Each foot of our service robot needs a shoe-like cover, 200 a year. It hides the foot's plate and bracket and takes everyday knocks.

Datum: the floor, under the ankle.
- Plate: top face at 17 mm. Screws of 2.9 mm come up through it 30 mm behind and 30 mm to each side, and 52 mm ahead and 14 mm to each side.
- Rubber sole: top at 8 mm. It reaches 162 mm ahead, 75 mm behind and 52 mm to each side; stay inside it.
- Ankle: axis 62 mm up. A fork 64 mm wide, rounded to 15 mm about that axis, comes down from the shin. The foot pitches 58° down and 42° up, and rolls 20° each way.
- Bracket: 26 mm wide, from 23 mm ahead to 68 mm behind, rising past the axis.
- A separate black toe piece fills the top from 66 to 141 mm ahead, up to 77 mm wide, on its own post 100 mm ahead.

The cover bears no weight, so a 2.2 mm wall in PA12 is enough. Printing gives the double-curved skin, the posts and the undercuts in one piece without a mould. It is then painted.

Four posts of 7.5 mm stand on the plate and take the screws from below, so none shows. The lower edge ends 0.3 mm above the sole.

The ankle's travel shapes the top. A V-shaped opening drops to 31.5 mm above the floor beneath the fork, and a 31 mm slot runs back round the bracket, 2.5 mm clear at each side. The slot stops in a blunt lip at the heel. Both sides are cut up into an arch behind the ball of the foot.

Pitch and roll together set how far back the V runs. With the foot 58° down and rolled 20°, the fork's outer edge comes down to 47 mm above the floor at 22 mm behind the axis. A V that ended there would clear the fork in pitch or in roll alone, but would leave the skin 52 mm high, and they would collide by 5 mm. So its rear corner lies 30 mm behind the axis and 50 mm up. The fork's edge is at 52 mm there, which leaves it 2 mm.

The shin's shell needs a change too. It ends 22 mm above the axis, and its rear corners lie 21 mm behind it and 36 to 39 mm to each side. In the same pose they come down to 44 mm above the floor at 30 mm behind the axis, where the skin stands 48 mm high, so they hit the cover by 4 mm. A deeper V would cut the rear posts off the skin. The shell's designer is therefore asked to raise its lower edge by 7 mm behind the axis; that leaves 2 mm.

The toe opening follows the toe piece with a seam of 0.3 to 0.4 mm. A rim 2.7 to 3.8 mm wide and 0.7 mm deep is sunk round it, so that the joint reads as a line.

CAD program (CadQuery, mm):

```python
"""Foot cover."""

import math
import cadquery as cq

WALL = 2.2
SEAM = 0.3


def outline(plane, *points):
    """A polygon on a workplane through (u, v) or (u, v, corner radius)."""
    spots, corners = [cq.Vector(p[0], p[1]) for p in points], []
    for k, p in enumerate(points):
        here = spots[k]
        if len(p) == 2:
            corners.append([here])
            continue
        a, b = (spots[k - 1] - here).normalized(), (spots[(k + 1) % len(spots)] - here).normalized()
        half = math.acos(a.dot(b)) / 2
        leg, rise = p[2] / math.tan(half), p[2] / math.sin(half) - p[2]
        corners.append([here + a * leg, here + (a + b).normalized() * rise, here + b * leg])
    sketch = plane.moveTo(corners[-1][-1].x, corners[-1][-1].y)
    for corner in corners:
        sketch = sketch.lineTo(corner[0].x, corner[0].y)
        if len(corner) == 3:
            sketch = sketch.threePointArc((corner[1].x, corner[1].y), (corner[2].x, corner[2].y))
    return sketch.close()


# rows: y, half width, z0, z1, fullness
FOOT = [
    (-160, 38, -6, 19, 4),
    (-147, 45, -8, 26, 3.2),
    (-120, 48, -10, 38, 2.8),
    (-85, 45, -12, 53, 2.6),
    (-50, 39, -12, 67, 2.8),
    (-20, 42, -12, 69, 2.8),
    (15, 51, -12, 60, 2.6),
    (45, 48, -10, 48, 2.6),
    (64, 35, -8, 36, 2.5),
    (73, 18, -4, 20, 2.5),
]
WIDEST = 2  # z of the widest line
EDGE = 3  # edge radius at the toe and the heel


def section(y, half, z0, z1, n):
    """The outline across Y at y: z0 to z1 high. n: 2 an ellipse, 3 full, 6 nearly square."""
    edges = []
    for high in (z1 - WIDEST, z0 - WIDEST):
        turns = [k * math.pi / 400 for k in range(401)]
        rise = [abs(math.sin(t)) ** (2 / n) if 0 < k < 400 else 0 for k, t in enumerate(turns)]
        fine = [
            cq.Vector(-half * math.copysign(abs(math.cos(t)) ** (2 / n), math.cos(t)), y, WIDEST + high * r)
            for t, r in zip(turns, rise)
        ]
        run = [0]
        for a, b in zip(fine, fine[1:]):
            run.append(run[-1] + (b - a).Length)
        points, i = [fine[0]], 0
        for k in range(1, 12):
            s = run[-1] * k / 12
            while run[i + 1] <= s:
                i += 1
            points.append(fine[i] + (fine[i + 1] - fine[i]) * ((s - run[i]) / (run[i + 1] - run[i])))
        points.append(fine[-1])
        ways = [cq.Vector(0, 0, way * math.copysign(run[-1] / 12, high)) for way in (1, -1)]
        edges.append(cq.Edge.makeSpline(points, tangents=ways, parameters=list(range(13)), scale=False))
    return cq.Wire.assembleEdges(edges)


def rounded(row, depth):
    """Rows that close an end over depth, flat with an edge of that radius."""
    y, half, z0, z1, n = row
    out = []
    for f in (0.12, 0.2, 0.3, 0.4, 0.5, 0.6, 0.7, 0.8, 0.87, 0.93, 0.97, 0.99, 1):
        edge = abs(depth) * (1 - f)
        out.append((y + depth * (1 - math.sqrt(1 - f * f)), half - edge, z0 + edge, z1 - edge, n))
    return out


def even(rows):
    """Rows at even steps, on curves that pass through the given ones and never overshoot them: a loft through uneven sections bulges."""
    steps = [math.hypot(b[0] - a[0], max(abs(v - u) for u, v in zip(a[1:4], b[1:4]))) for a, b in zip(rows, rows[1:])]
    rates = [[(v - u) / h for u, v in zip(a, b)] for a, b, h in zip(rows, rows[1:], steps)]
    slopes = [
        rates[0],
        *([2 * p * q / (p + q) if p * q > 0 else 0 for p, q in zip(a, b)] for a, b in zip(rates, rates[1:])),
        rates[-1],
    ]
    out, count = [], min(max(round(sum(steps) / 20), 14), 28)
    for i in range(count):
        s, k = i * sum(steps) / (count - 1), 0
        while k < len(steps) - 1 and s > steps[k]:
            s, k = s - steps[k], k + 1
        t, h = s / steps[k], steps[k]
        out.append([
            (1 + 2 * t) * (1 - t) ** 2 * a + t * (1 - t) ** 2 * h * p + t * t * (3 - 2 * t) * b + t * t * (t - 1) * h * q
            for a, b, p, q in zip(rows[k], rows[k + 1], slopes[k], slopes[k + 1])
        ])
    return out


def body(wall=0.0):
    """The smooth solid of the foot; with wall: the room inside."""
    rows = []
    for k, (y, half, z0, z1, n) in enumerate(FOOT):
        a, b = FOOT[max(k - 1, 0)], FOOT[min(k + 1, len(FOOT) - 1)]
        inset = [wall * math.hypot(1, (b[i] - a[i]) / (b[0] - a[0])) for i in (1, 2, 3)]
        rows.append((y, half - inset[0], z0 + inset[1], z1 - inset[2], n))
    first, *middle, last = rows
    depth = max(EDGE - wall, 1)
    toe = rounded((first[0] + wall, *first[1:]), depth)
    heel = rounded((last[0] - wall, *last[1:]), -depth)
    loft = cq.Solid.makeLoft([section(*r) for r in even([*toe, *middle, *heel[::-1]])])
    return cq.Workplane(obj=loft)


SOLE_T = 8
FOOT_PLATE_T = 9
COVER_SCREWS = [(-30, 30), (30, 30), (-14, -52), (14, -52)]
PILOT_D = 2.3  # for 2.9 screws for plastics
TOE_OUTLINE = ((37, -141, 12), (39, -105, 60), (24, -66, 18))
TOE_RIM = 3


def toe_prism(grow):
    right = [(u + grow, v + math.copysign(grow, v + 110), r) for u, v, r in TOE_OUTLINE]
    left = [(-u, v, r) for u, v, r in right[::-1]]
    return outline(cq.Workplane("XY", origin=(0, 0, 17)), *right, *left).extrude(82)


# the wall of a printed skin, with screw posts that grow from its inside
screws = cq.Workplane("XY", origin=(0, 0, SOLE_T + FOOT_PLATE_T)).pushPoints(COVER_SCREWS)
posts = screws.circle(7.5 / 2).extrude(90 - SOLE_T - FOOT_PLATE_T)
pilots = screws.circle(PILOT_D / 2).extrude(10)
below = cq.Workplane("XY", origin=(0, -50, -30)).box(160, 300, 30 + SOLE_T + SEAM, centered=(True, True, False))
cover = body().cut(body(WALL).cut(posts)).cut(below).cut(pilots)

cover = cover.cut(toe_prism(TOE_RIM).cut(body(0.7)))  # a sunk rim round the toe insert
cover = cover.cut(toe_prism(SEAM))

# round the ankle, which pitches and rolls at once
ankle = outline(cq.Workplane("YZ"), (-36, 99), (-36, 62), (-2, 28, 12), (30, 50), (30, 99)).extrude(100, both=True)
cover = cover.cut(ankle)
shin = cq.Workplane("XY", origin=(0, 34.5, 57)).box(31, 69, 84).edges("|Z").fillet(4)
cover = cover.cut(shin)

# a blunt lip at the heel
lip = cq.Workplane("XY", origin=(0, 70, 62)).box(31, 20, 74).edges("|Y").fillet(2)
cover = cover.cut(lip)

# the arch
arch = outline(
    cq.Workplane("YZ", origin=(20, 0, 0)), (-80, 0), (-62, 27, 14), (-30, 23, 20), (-8, 0)
).extrude(80)
cover = cover.cut(arch).cut(arch.mirror("YZ"))

result = cover
```
